The second hand on a pole tamper holds a side handle, and this part fixes that handle to the 45 mm steel pole at whatever height and angle the user likes, set with one ordinary key. The handle ends in an M16 x 1.5 stud, 18 mm long below a shoulder 21.5 mm across, square to the pole and tightened to 80 N·m; the hand pulls along the pole with 250 N, 130 mm out from that shoulder. It works outdoors under vibration, and 400 are made each year.

A slit ring closed by one screw can sit anywhere on a plain tube and doesn't mark it. Ring, boss and ears in one small piece suit an investment casting in steel, which is then bored, drilled, tapped, slit and blackened.

The ring is 28 mm wide with a 4 mm wall. The boss, 25 mm across, ends 41 mm from the pole's axis. From there to the tube is 18.5 mm, so the stud gets its full thread and stops 0.5 mm short of the pole.

The ears stand square to the boss, with a 3 mm slit between them. An M8 screw crosses them 30 mm from the axis and clears the tube by 3.5 mm; one ear has a 9 mm hole, the other is tapped. At 20 N·m it pulls with about 12 kN. Friction of 0.1 on both sides then holds some 2.5 kN along the pole, ten times the hand's load.

The model, in FreeCAD:

```python
"""Side clamp."""

import FreeCAD as App
import Part
from FreeCAD import Vector

TUBE_D = 45
CLAMP_D, CLAMP_W, CLAMP_BOSS_D, CLAMP_BOSS_X, CLAMP_SLIT, CLAMP_R = 53, 28, 25, 41, 3, 1
EAR_Y, EAR_R, EAR_W = 30, 7.5, 28
SCREW_D = 8
SCREW_HOLE = 9
STUD_D = 16

X_AXIS = Vector(1, 0, 0)


def make_clamp_casting(stock=0):
    """The closed ring with its boss and ears; stock lies in the bore and on the boss's face."""
    boss = Part.makeCylinder(CLAMP_BOSS_D / 2, CLAMP_BOSS_X + stock)
    boss.rotate(Vector(), Vector(1, 1, 1), 120)  # axis to +x, seam to +y

    x = -EAR_W / 2
    sides = Part.makePolygon([
        Vector(x, EAR_Y, EAR_R),
        Vector(x, 0, EAR_R),
        Vector(x, 0, -EAR_R),
        Vector(x, EAR_Y, -EAR_R),
    ])
    tip = Part.Arc(
        Vector(x, EAR_Y, -EAR_R), Vector(x, EAR_Y + EAR_R, 0), Vector(x, EAR_Y, EAR_R)
    ).toShape()
    ears = Part.Face(Part.Wire([sides, tip])).extrude(Vector(EAR_W, 0, 0))

    bore = Part.makeCylinder(TUBE_D / 2 - stock, CLAMP_W, Vector(0, 0, -CLAMP_W / 2))
    bore.rotate(Vector(), Vector(0, 0, 1), 90)  # the seam falls in the slit

    casting = Part.makeCylinder(CLAMP_D / 2, CLAMP_W, Vector(0, 0, -CLAMP_W / 2)).fuse(boss)
    # the boss's root
    root = [e for e in casting.Edges if not isinstance(e.Curve, (Part.Line, Part.Circle))]
    casting = casting.makeFillet(CLAMP_R, root).fuse(ears)
    # the ears' roots
    roots = [
        e
        for e in casting.Edges
        if isinstance(e.Curve, Part.Circle) and abs(abs(e.CenterOfMass.z) - EAR_R) < 1e-3
    ]
    return casting.makeFillet(CLAMP_R, roots).cut(bore)


stud_hole = Part.makeCylinder(STUD_D / 2, CLAMP_BOSS_X, Vector(), X_AXIS)
screw_hole = Part.makeCylinder(SCREW_HOLE / 2, EAR_W / 2, Vector(0, EAR_Y, 0), X_AXIS)
screw_thread = Part.makeCylinder(SCREW_D / 2, EAR_W, Vector(-EAR_W / 2, EAR_Y, 0), X_AXIS)
slit = Part.makeBox(CLAMP_SLIT, CLAMP_D, CLAMP_W, Vector(-CLAMP_SLIT / 2, 0, -CLAMP_W / 2))

clamp = make_clamp_casting().cut(stud_hole).cut(screw_hole).cut(screw_thread).cut(slit)

result = clamp
Part.show(result)
```
